3,000 a year, for dry classrooms: a lid over the elbow bend of a small robot arm's forearm. With the lid off, a technician reaches the four screws that hold the forearm to its joint, at (±11.1, ±5.2) deep in the bend, without opening the rest of the forearm.

Take the joint's axis as z and the forearm's as x, crossing at the origin. The forearm is Ø42.4 at the elbow and bends down to −z. The outside of the bend has a 29.7 mm radius about (x 8.5, z −8.5), and the lid must carry on that surface. The body's rim is at z = 2. Two bosses end there at (0, ±13.5), each with a spigot Ø3.4 × 0.8 and a 1.6 mm pilot hole. The neighbouring cover begins at x = 20.1. Apart from handling knocks it carries nothing.

All four joint screws lie within 13 mm of the axis, so the lid can be short. It runs from the back of the bend to x = 19.9 and leaves a gap of 0.2 mm to the next cover at the rim. Both ends lean back by 0.6° of draft, so the gap opens to 0.6 mm at the crown.

It is injection-moulded ABS, 2.2 mm thick. The dome narrows from the rim upwards, inside and out, so a two-plate mould parted at the rim is enough.

The bosses lie deep under the dome. Rather than use long screws, I bring the heads down: two wells, 4.2 mm wide inside, end on 2.2 mm floors just above the rim. A 2 mm tapping screw goes through each floor into its boss. The underside of each floor has a 3.6 mm recess that drops over the 3.4 mm spigot, so two screws both locate and hold the lid.

CAD program (CadQuery, mm):

```python
"""Forearm elbow cover."""

import math
import cadquery as cq

FORE_L = 96
WALL, DRAFT = 2.2, 0.6
SLOPE = math.tan(math.radians(DRAFT))
BEND = 8.5  # radius of a bend's centre line
COVER_GAP = 0.2  # between the ends of covers
WELL_D = 6.4
WELL_FLOOR = 2.2
SPIGOT, SPIGOT_PLAY = (3.4, 0.8), 0.2  # on a boss, to locate the cover: diameter and height
HEAD_HOLE = 4.2
SCREW_HOLE = 2.3
FORE_R = (21.2, 19.6)  # at the elbow and at the far hub
RIM = 2
FORE_SPLIT = 20
FORE_ELBOW_SCREWS = [(0, -13.5), (0, 13.5)]


def pins(spots, d, root, tip, draft=DRAFT):
    """Round bosses or holes, d across at the tip and drafted towards the root."""
    height = abs(tip - root)
    radii = (d / 2 + height * math.tan(math.radians(draft)), d / 2)[::1 if tip > root else -1]
    pin = cq.Solid.makeCone(*radii, height, pnt=cq.Vector(0, 0, min(root, tip)))
    return cq.Workplane("XY").pushPoints(spots).eachpoint(lambda loc: pin.moved(loc))


def link_skin(wall=0):
    """The upper outside of the link, or with `wall` the inside of its covers."""
    r, far_r = (hub_r - wall for hub_r in FORE_R)
    bend = (
        cq.Workplane("YZ", origin=(BEND, 0, 0))
        .moveTo(-r, 0)
        .threePointArc((0, r), (r, 0))
        .close()
        .revolve(90, (0, -BEND), (-1, -BEND))
    )
    tube = (
        cq.Workplane("XY")
        .polyline([(BEND, 0), (FORE_L - BEND, 0), (FORE_L - BEND, far_r), (BEND, r)])
        .close()
        .revolve(180, (0, 0), (1, 0))
    )
    return bend.union(tube)


def cover_zone(start=-50, end=200):
    """What lies above the rim from start to end. The ends lean in."""
    z0, z1 = RIM, 40
    return (
        cq.Workplane("XZ")
        .polyline([
            (start + z0 * SLOPE, z0),
            (end - z0 * SLOPE, z0),
            (end - z1 * SLOPE, z1),
            (start + z1 * SLOPE, z1),
        ])
        .close()
        .extrude(40, both=True)
    )


def cover_room(screws):
    return link_skin(WALL).cut(pins(screws, WELL_D, 30, RIM - 1))


def cover(room, screws, end):
    """A cover cut from the link's skin; its screws sit at the bottom of wells."""
    screw_holes = (
        cq.Workplane("XY", origin=(0, 0, RIM - 1))
        .pushPoints(screws)
        .circle(SCREW_HOLE / 2)
        .extrude(4)
    )
    spigot_seats = pins(screws, SPIGOT[0] + SPIGOT_PLAY, RIM - 1, RIM + SPIGOT[1] + 0.1, draft=8)
    return (
        link_skin()
        .intersect(cover_zone(end=end))
        .cut(room)
        .cut(pins(screws, HEAD_HOLE, 30, RIM + WELL_FLOOR))
        .cut(screw_holes)
        .cut(spigot_seats)
    )


result = cover(cover_room(FORE_ELBOW_SCREWS), FORE_ELBOW_SCREWS, end=FORE_SPLIT - COVER_GAP / 2)
```
